- Bottom wall of a sheet folder's clamping beam, a closed, welded triangle. It ties the nose, which holds the sheet down, to the rest of the beam.
- Positions are behind and above the bend line.
- Front: the nose bar's upright rear face, 100 mm behind, from 19 to 42 mm above.
- Rear: a back plate, 212 mm behind, from 40 mm above upward.
- Ends: two end plates, 2,836 mm apart inside. Their lower edges are 38 mm above, and the floor's underside is level with them so that sheet passes freely.
- On top stand a sloping face plate, 102 mm behind, six ribs, and a stiffening bar in the rear corner.
- Load: folding lifts the nose at the bend line with 13 kN, spread over 2,500 mm.
- Make 300 a year. The machine stands in damp containers.

The nose reaches 100 mm forward of this plate, so its lift arrives as a bending moment along the front edge. Each millimetre of length takes 13,000 / 2,500 = 5.2 N, or 520 N mm. If the floor bore that alone, a thickness of 10 mm would see 31 MPa.

Strength would allow less, but the nose must not tilt. A 6 mm floor would bend 4.6 times as much under the same moment. The front edge overlaps the nose bar by 4 mm, with a corner above and another below for long welds.

The plate is a plain rectangle, 112 x 2,836 mm, which just fills the space between nose bar, back and end plates. That width falls between common flat bars, so it is cut by laser from S235 plate. It has no holes or bends, and is powder coated with the finished beam.

The part in FreeCAD (millimetres):

```python
"""Beam floor. The origin is the middle of its left end, 156 mm behind the bend line and 43 mm above it; x runs along the plate, y to the rear and z up."""

import FreeCAD as App
import Part
from FreeCAD import Vector

HALF_SPAN = 1440
END_PLATE_U, END_PLATE_T = -10, 12
BEAM_LENGTH = 2 * (HALF_SPAN + END_PLATE_U - END_PLATE_T)
BEAM_FRONT = 100
BEAM_BACK = 218
BEAM_T = 6
FLOOR_T = 10
BACK_Y = BEAM_BACK - BEAM_T
FLOOR_W = BACK_Y - BEAM_FRONT

result = Part.makeBox(BEAM_LENGTH, FLOOR_W, FLOOR_T, Vector(0, -FLOOR_W / 2, -FLOOR_T / 2))
Part.show(result)
```
